When a dryer's rotor has stopped, a sprung-back roller is pressed against a cam on its shaft and must turn it upright from any angle, then hold it there for loading. We need that cam, 120 a year.

Measure rearward from the shaft's shoulder. The seat behind it is 20 mm in diameter and 27 long, with a 6 x 6 x 18 key (DIN 6885) centred at 14 mm, on the side away from the roller when upright.

The roller is 16 mm across and spans 14.6 to 25.5 mm. It presses radially with 210 N. Its centre is 28 mm from the axis when the rotor is upright, and 45.4 mm when withdrawn. Turning needs at least 0.5 N m.

A slotted sensor disc is screwed against the cam's rear face at 28 mm, with two M3 screws on a 27 mm circle, at 90° to the key. Otherwise the shaft runs free at up to 2,800 rpm.

A heart shape turns the shaft the short way from either side. Its radius grows evenly from 20.5 to 34 mm over each half turn, so the torque is 210 x 13.5/π = 0.9 N m on either flank. The flanks meet in a sharp corner, because a roller that lands on it has little lever: within about 1° of it the torque falls short of 0.5 N m. Withdrawn, the roller clears that corner by 3.4 mm. So the cam alone does not turn the rotor from any angle: it can stick in the 2° about the corner. No other outline avoids this, since a roller has no lever at a cam's highest point. Nor can the sensor disc tell this standstill from the upright one: a slot faces the sensor in both. So I ask the control's designer to press twice every time: press, withdraw the roller, turn the shaft by 10° to 170° with the motor, and press again, all before the door is unlocked. The second press then starts at least 9° from the corner, where the flank gives its full 0.9 N m.

At the low point a pocket of the roller's own 8 mm radius, centred at 28 mm, holds the rotor for loading.

The heart is 10 mm thick, from 15 to 25 mm, inside the roller's width. A 34 mm hub runs the full 28 mm to carry the key and the disc's threads. An M4 set screw presses on the key and stops the cam creeping.

The heart is heavy toward its corner: it is about 1,000 g mm out of balance, which pulls with 86 N at 2,800 rpm. The rotor needs balancing anyway, so I ask its designer to have that done in two planes with this cam on the shaft, never without it, before it runs at speed. The 1,000 g mm lies toward the corner, 20 mm behind the shoulder. The key lets the cam go back only one way, so the balance outlasts its removal.

The roller's line contact wants a hard surface, so I use 17-4PH: turned, the heart milled, the keyway broached, then aged. The bore is ground last.

CAD program (FreeCAD, mm):

```python
"""Cam. Heart cam; its low point, toward +y, seats the roller when the rotor is upright. z = 0 is the shaft's shoulder, and rearward is -z."""

from math import cos, radians, sin

import FreeCAD as App
import Part
from FreeCAD import Vector

SIDES = (-1, 1)


def polar(radius, angle):
    return radius * cos(radians(angle)), radius * sin(radians(angle))


CAM_HUB = (34, 15)
CAM_B = 10
CAM_L = 28
CAM_BORE = 20
CAM_R = (20.5, 34)
CAM_SCREW_Z, CAM_KEY, KEYWAY = -9, (6, 6, 18), (3.5, 2.8)  # DIN 6885: depths in shaft and hub
ROLLER = (16, 11)
ROLLER_SEAT_V = 28
DISC_CIRCLE = 27
DISC_TAP = 9

low, high = CAM_R
hub = Part.makeCylinder(CAM_HUB[0] / 2, CAM_L, Vector(0, 0, -CAM_L))

edges = []
for s in SIDES:
    points = [Vector(*polar(low + (high - low) * i / 12, 90 + s * 15 * i), -CAM_HUB[1]) for i in range(13)]
    curve = Part.BSplineCurve()
    curve.interpolate(points)
    edges.append(curve.toShape())
heart = Part.Face(Part.Wire(edges)).extrude(Vector(0, 0, -CAM_B))
seat = Part.makeCylinder(ROLLER[0] / 2, CAM_B, Vector(0, ROLLER_SEAT_V, -CAM_HUB[1] - CAM_B))
part = hub.fuse(heart.cut(seat))

part = part.cut(Part.makeCylinder(CAM_BORE / 2, CAM_L, Vector(0, 0, -CAM_L)))
key_depth = CAM_BORE / 2 + KEYWAY[1]
part = part.cut(Part.makeBox(CAM_KEY[0], key_depth, CAM_L, Vector(-CAM_KEY[0] / 2, -key_depth, -CAM_L)))  # DIN 6885
part = part.cut(Part.makeCylinder(4 / 2, 6, Vector(0, -CAM_HUB[0] / 2, CAM_SCREW_Z), Vector(0, 1, 0)))
for s in SIDES:
    part = part.cut(Part.makeCylinder(3 / 2, DISC_TAP, Vector(s * DISC_CIRCLE / 2, 0, -CAM_L)))

result = part
Part.show(result)
```
